A cover is wanted for the outer side of a robotic mower's right drive wheel, to hide the wheel's screw and still come off for service without harm; 30,000 a year. Measured outward along the axle from the wheel's middle plane, the wheel offers a web from −1.1 to 2 mm with five slots 72° apart, each 8.5 mm long and open from radius 74.75 to 77.6, inside a recess of 85.3 mm radius whose edge ends at 22; the screw and its 15 mm washer reach to 15.2. Expect sun, mud and knocks against edging stones, and keep within 30 mm of the middle plane.

It is seen, sunlit and knocked, so I mould it in ASA, with walls of about 2.2 mm.

Five hooks on the cover pass through the wheel's slots and catch behind the web, which they overlap by 0.65 mm. They need length to bend: from their root to the barb they measure about 12 mm at 1.8 mm thickness, so snapping in strains them by 1.5 × 1.8 × 0.65 / 12² = 1.2 %, which ASA takes. From behind the web a finger presses them free.

The hollow hub stands on the web at radius 28 and clears the screw's head by more than 7 mm. Five spokes, 26 mm wide at the hub and 20.5 at the rim, join it to a rim of 85.2 mm radius that sits just inside the recess. Three low rings tie the spokes together. A raised edge runs along each spoke and curls round the hub.

The model, in FreeCAD:

```python
"""Right wheel cover."""

import math

import FreeCAD as App
import Part
from FreeCAD import Vector

lean = math.tan(math.radians(1.5))
shut_lean = math.tan(math.radians(4))  # where the halves of a mould shut on each other
web_z = (-1.1, 2)
cap_r, cap_bore, cap_base, cap_top, cap_hub_r, cap_wall = 85.2, 78, 11, 22.5, 28, 2.2
spokes, spoke_edge, spoke_widths, spoke_z = 5, -27, (26, 20.5), 20.3  # the edge that is tangent to the hub; widths at hub and rim
ridge_w, ridge_r, ridge_h = 5, 32, 2.6  # the raised edge along each spoke, and where it wraps round the hub
ring_radii, ring_h = (46, 57, 67), 5
hook_r, hook_t, hook_w, hook_barb, hook_angle, hook_span = 75, 1.6, 7.4, 0.7, 21, 6

origin, z_axis = Vector(0, 0, 0), Vector(0, 0, 1)
upright_xz = App.Rotation(Vector(1, 0, 0), 90)
upright_yz = App.Rotation(Vector(1, 1, 1), 120)


def flat(points, placement):
    """A closed outline on a plane; its corners are rounded by a point's third number."""
    corners = [Vector(point[0], point[1], 0) for point in points]
    count = len(points)
    ends, arcs = [], []
    for i, point in enumerate(points):
        corner, r = corners[i], sum(point[2:])
        if not r:
            ends.append((corner, corner))
            arcs.append(None)
            continue
        back = (corners[i - 1] - corner).normalize()
        ahead = (corners[(i + 1) % count] - corner).normalize()
        half = back.getAngle(ahead) / 2
        start = corner + back * (r / math.tan(half))
        end = corner + ahead * (r / math.tan(half))
        middle = corner + (back + ahead).normalize() * (r / math.sin(half) - r)
        ends.append((start, end))
        arcs.append(Part.Arc(start, middle, end).toShape())
    edges = []
    for i in range(count):
        if arcs[i]:
            edges.append(arcs[i])
        edges.append(Part.LineSegment(ends[i][1], ends[(i + 1) % count][0]).toShape())
    wire = Part.Wire(edges)
    wire.Placement = placement
    return wire


def revolved(points, start=-15, angle=360):
    """Half a section (radius, height) turned about the z axis; a full turn starts inside a spoke."""
    section = Part.Face(flat(points, App.Placement(origin, upright_xz)))
    return section.rotated(origin, z_axis, start).revolve(origin, z_axis, angle)


def across(points, x0, x1):
    """An outline (y, z) carried along x, from x0 to x1."""
    face = Part.Face(flat(points, App.Placement(Vector(x0, 0, 0), upright_yz)))
    return face.extrude(Vector(x1 - x0, 0, 0))


def spoke_field(depth=0.0):
    """The sunk face beside a spoke's raised edge, which runs along the spoke and curls round the hub."""
    def outline(z):
        grown = spoke_z - depth - z - 0.4 * depth
        low = spoke_edge + ridge_w + grown
        high = low + 34
        curl, r = ridge_r + grown, 4.5 - grown
        # The round between the raised edge and its curl
        cy = low + r
        cx = math.sqrt((curl + r) ** 2 - cy ** 2)
        centre = Vector(cx, cy, z)
        inward = Vector(-cx, -cy, 0).normalize()
        foot = Vector(cx, low, z)
        touch = centre + inward * r
        round_middle = centre + (inward + Vector(0, -1, 0)).normalize() * r
        a0, a1 = math.asin(high / curl), math.atan2(cy, cx)
        middle = (a0 + a1) / 2
        top = Vector(curl * math.cos(a0), high, z)
        curl_middle = Vector(curl * math.cos(middle), curl * math.sin(middle), z)
        far_low, far_high = Vector(cap_r, low, z), Vector(cap_r, high, z)
        return Part.Wire([
            Part.LineSegment(foot, far_low).toShape(),
            Part.LineSegment(far_low, far_high).toShape(),
            Part.LineSegment(far_high, top).toShape(),
            Part.Arc(top, curl_middle, touch).toShape(),
            Part.Arc(touch, round_middle, foot).toShape(),
        ])
    return Part.makeLoft([outline(spoke_z - depth + rise) for rise in (0.5, -ridge_h)], True, True)


def spoke(depth=0.0):
    """A spoke with nearly parallel sides, of which one is tangent to the hub; with depth, its hollow."""
    rings, edge, top, foot = [], spoke_edge + depth, spoke_z - depth, cap_base - bool(depth)
    for s, width in zip((0, cap_r), (spoke_widths[0] + 2.5, spoke_widths[1] - 0.5)):
        trailing = spoke_edge + width - depth
        section = [(edge - 0.5, foot), (edge, top, 1.2 - 0.3 * depth), (trailing - 0.3, top), (trailing + 0.4, foot)]
        rings.append(flat(section, App.Placement(Vector(s, 0, 0), upright_yz)))
    reach = cap_bore - 2 * depth
    return Part.makeLoft(rings, True, True).cut(spoke_field(depth)).common(Part.makeCone(reach + lean * 40, reach, 40))


def hook_flanks():
    """A hook lies between these two faces, which widen toward its root."""
    half = [(hook_w / 2 + shut_lean * (z - web_z[0]), z) for z in (web_z[0] - 5, cap_base + 2)]
    return across(half + [(-w, z) for w, z in half[::-1]], cap_hub_r, cap_r)


def around(shape, start=0):
    """The shape once for each spoke."""
    return [shape.rotated(origin, z_axis, start + k * 360 / spokes) for k in range(spokes)]


def make_left_wheel_cover():
    hub_top, skirt = cap_top + 2, cap_wall
    # Spokes, the three rings between them, and the rim
    parts = around(spoke())
    for r in ring_radii:
        parts.append(revolved([(r - 2, cap_base), (r + 2, cap_base), (r + 1.1, cap_base + ring_h, 0.8), (r - 1.1, cap_base + ring_h, 0.8)]))
    parts.append(revolved([(hook_r, cap_base), (cap_bore - 0.6, cap_top - 1), (cap_bore + 0.6, cap_top), (cap_r - 0.8, cap_top),
                           (cap_r, cap_top - 0.8), (cap_r, cap_top - skirt),
                           (cap_bore + skirt - 0.4, cap_top - skirt, 1.2), (hook_r + skirt, cap_base)]))
    cover = parts[0].multiFuse(parts[1:]).removeSplitter()
    cover = cover.cut(revolved([(hook_r + skirt, cap_base), (cap_bore + skirt - 0.4, cap_top - skirt, 1.2), (cap_r, cap_top - skirt),
                                (cap_r, cap_base)]))
    # The hub, with its raised ring
    hub = revolved([(0, hub_top + 0.6), (12.5, hub_top + 0.6), (13.6, hub_top + 1.6), (16.4, hub_top + 1.6), (17.4, hub_top),
                    (cap_hub_r - 1.5, cap_top - 0.5), (cap_hub_r - 0.3, cap_top - 2),
                    (cap_hub_r, cap_base), (cap_hub_r - 0.2, web_z[1]), (0, web_z[1])])
    cover = cover.fuse(hub).removeSplitter()
    cover = cover.cut(revolved([(0, hub_top - 1.8), (17, hub_top - 2), (cap_hub_r - 2.7, cap_top - 2.8, 2), (cap_hub_r - 2.2, web_z[1]),
                                (0, web_z[1])]))
    hollow = spoke(skirt).cut(Part.makeCone(cap_hub_r, cap_hub_r + lean * 40, 40))
    for shape in around(hollow):
        cover = cover.cut(shape)
    # Snap hooks that catch behind the wheel's web, where a finger presses them free
    catch = web_z[0] - 0.1
    tip = hook_r - 0.2
    hook = [(hook_r, cap_base), (hook_r + hook_t + 0.2, cap_base), (tip + hook_t, catch - 3), (tip + 0.4, catch - 3), (tip - hook_barb, catch - 0.5),
            (tip - hook_barb, catch), (tip, catch)]
    arm = revolved(hook, -hook_span, 2 * hook_span).common(hook_flanks())
    return cover.multiFuse(around(arm, hook_angle)).removeSplitter()


result = make_left_wheel_cover().mirror(origin, Vector(0, 1, 0))
Part.show(result)
```
